The cargo bay of a delivery robot rests on this part by rubber feet at x = ±110 mm near its front and rear (y = −195 and 96), and one in the middle. With 15 kg inside, the bay presses down with about 170 N. The door's two arms reach through slots in the bay, with 1.5 mm free above and below them, so the bay must sink by less than that. Measured from the robot's centre (y rearward), four 20 × 20 mm slotted posts stand at (±176, −130) and (±176, 150). The front shell needs two screw points at x = ±110, y = −222, 17 mm below the supporting surface's underside. A 12 mm door shaft passes at (176, −172). A camera hangs below from M4 points at (±28, −193), and cable ties need M4 points at the sides, 15 mm down, at y = 49 on the left and 44 on the right. It stays dry and out of sight. 2,000 a year.

A tray between the posts is the shortest path for the load. I cut it from 2 mm DC01 steel and bend both sides down by 25 mm, so that they lie against the posts' inner faces, 332 mm apart, and take one M4 screw at each post.

The feet stand 56 mm in from these sides. With 85 N a side, the sheet sees 85 × 56 = 4.8 N m over 300 mm of length, or 24 MPa. Aluminium of this thickness would sag by about 2.5 mm under the feet. That is 1 mm more than the slots round the door's arms allow, and a full bay would rub on the arms. Steel is three times as stiff and sags by about 0.8 mm. The shelf weighs 2.2 kg in steel, about 1.5 kg more than in aluminium. The front feet stand 55 mm ahead of the bent sides, where only the shell's two tabs help to hold the sheet up and this sum does not reach, so the sag there must be measured on the first one with 15 kg in the bay.

Ahead of the posts the shelf narrows to 318 mm and so clears the door shaft by 11 mm. Two tabs, 24 mm wide, are bent down at the front for the shell's screws. Clinch nuts take the camera and the cable ties, because 2 mm of sheet holds fewer than three turns of an M4 thread. Hidden and dry, the shelf needs no paint, but its steel needs zinc, which goes on after bending and before the clinch nuts are pressed in.

CAD program (CadQuery, mm):

```python
"""Bay shelf, drawn in its place in the robot: x and y from the robot's centre, +x to its left, +y rearward, z up from the floor. The shelf's underside is at z = 545."""

import cadquery as cq

SHELF_Z, SHELF_T, SHELF_FRONT = 545, 2, -222  # zinc-plated steel: aluminium this thick would let a full bay down on the door's arms
PROFILE, FRAME_X, FRAME_YS = 20, 176, (-130, 150)
FRAME_BACK, FRAME_FRONT, FRAME_IN = FRAME_YS[1] + PROFILE / 2, FRAME_YS[0] - PROFILE / 2, FRAME_X - PROFILE / 2
SHELL_BOSS_X = 110
SHELL_BOSS_Z = 528
RISER = (177, 60)
CAMERA_Y = -217


def bend_radius(t):
    return t if t <= 2 else t + 1


def channel(width, height, radius):
    """A block along the shelf's sides, with its upper edges rounded."""
    return (
        cq.Workplane("XY", origin=(0, FRAME_FRONT, SHELF_Z - 25))
        .box(width, FRAME_BACK - FRAME_FRONT, height, centered=(True, False, False))
        .edges("|Y and >Z")
        .fillet(radius)
    )


def tab(x, face, z, t, width, tip):
    """A tab of the plate that lies on z, bent down to the height tip, with its outer face at y = face; and the notch that frees it."""
    inner = bend_radius(t)
    bend = face + t + inner
    root = bend + t
    notch = cq.Workplane("XY", origin=(x, root, z - 1)).rect(width + 2 * t, 2 * (root - face + t)).extrude(t + 2)
    # only the part in front of the root is free
    notch = notch.intersect(
        cq.Workplane("XY", origin=(x, root, z - 1)).box(2 * width, -2 * face, t + 2, centered=(True, False, False)).translate((0, 2 * face, 0))
    )
    flange = (
        cq.Workplane("YZ", origin=(x, 0, 0))
        .moveTo(root + 1, z + t)
        .lineTo(bend, z + t)
        .tangentArcPoint((face, z - inner), relative=False)
        .lineTo(face, tip)
        .lineTo(face + t, tip)
        .lineTo(face + t, z - inner)
        .tangentArcPoint((bend, z), relative=False)
        .lineTo(root + 1, z)
        .close()
        .extrude(width / 2, both=True)
    )
    return notch, flange


CLEAR = {2: 2.4, 3: 3.4, 4: 4.5, 5: 5.5, 6: 6.6, 8: 9}  # clearance holes
CLINCH_HOLE = {3: 4.2, 4: 5.4}
CAMERA_FOOT, CAMERA_FOOT_X = 24, 28
TIE_Z = SHELF_Z - 15
TIE_HEAD = (6.4, 8.8, 4.6)
TIE_HOLE = 4.4
TIE_BUNDLES = {"Left tie": (1, 4.8), "Right tie": (-1, 14.4)}  # side, diameter

radius = bend_radius(SHELF_T)
shelf = channel(2 * FRAME_IN, 25 + SHELF_T, radius + SHELF_T).cut(channel(2 * (FRAME_IN - SHELF_T), 25, radius))
plate = (
    cq.Workplane("XY", origin=(0, SHELF_FRONT + 2, SHELF_Z))
    .box(2 * FRAME_IN - 14, 120, SHELF_T, centered=(True, False, False))
    .edges("|Z and <Y")
    .fillet(12)
)
shelf = shelf.union(plate)

for s in (-1, 1):
    notch, flange = tab(s * SHELL_BOSS_X, SHELF_FRONT, SHELF_Z, SHELF_T, 24, SHELL_BOSS_Z - 9)
    shelf = shelf.cut(notch).union(flange)

shelf_holes = (
    cq.Workplane("YZ")
    .pushPoints([(y, SHELF_Z - 15) for y in FRAME_YS])
    .circle(CLEAR[4] / 2)
    .extrude(FRAME_IN + 1, both=True)
)
camera_holes = (
    cq.Workplane("XY", origin=(0, 0, SHELF_Z - 1))
    .pushPoints([(s * CAMERA_FOOT_X, CAMERA_Y + CAMERA_FOOT) for s in (-1, 1)])
    .circle(CLINCH_HOLE[4] / 2)
    .extrude(SHELF_T + 2)
)
boss_holes = (
    cq.Workplane("XZ", origin=(0, SHELF_FRONT + 3, 0))
    .pushPoints([(s * SHELL_BOSS_X, SHELL_BOSS_Z) for s in (-1, 1)])
    .circle(4.2 / 2)
    .extrude(4)
)
shelf = shelf.cut(shelf_holes).cut(camera_holes).cut(boss_holes)

for s, d in TIE_BUNDLES.values():
    tie_hole = (
        cq.Workplane("YZ")
        .center(RISER[1] - d / 2 - TIE_HEAD[2] - TIE_HOLE, TIE_Z)
        .circle(CLINCH_HOLE[4] / 2)
        .extrude(s * (FRAME_IN + 1))
    )
    shelf = shelf.cut(tie_hole)

result = shelf
```
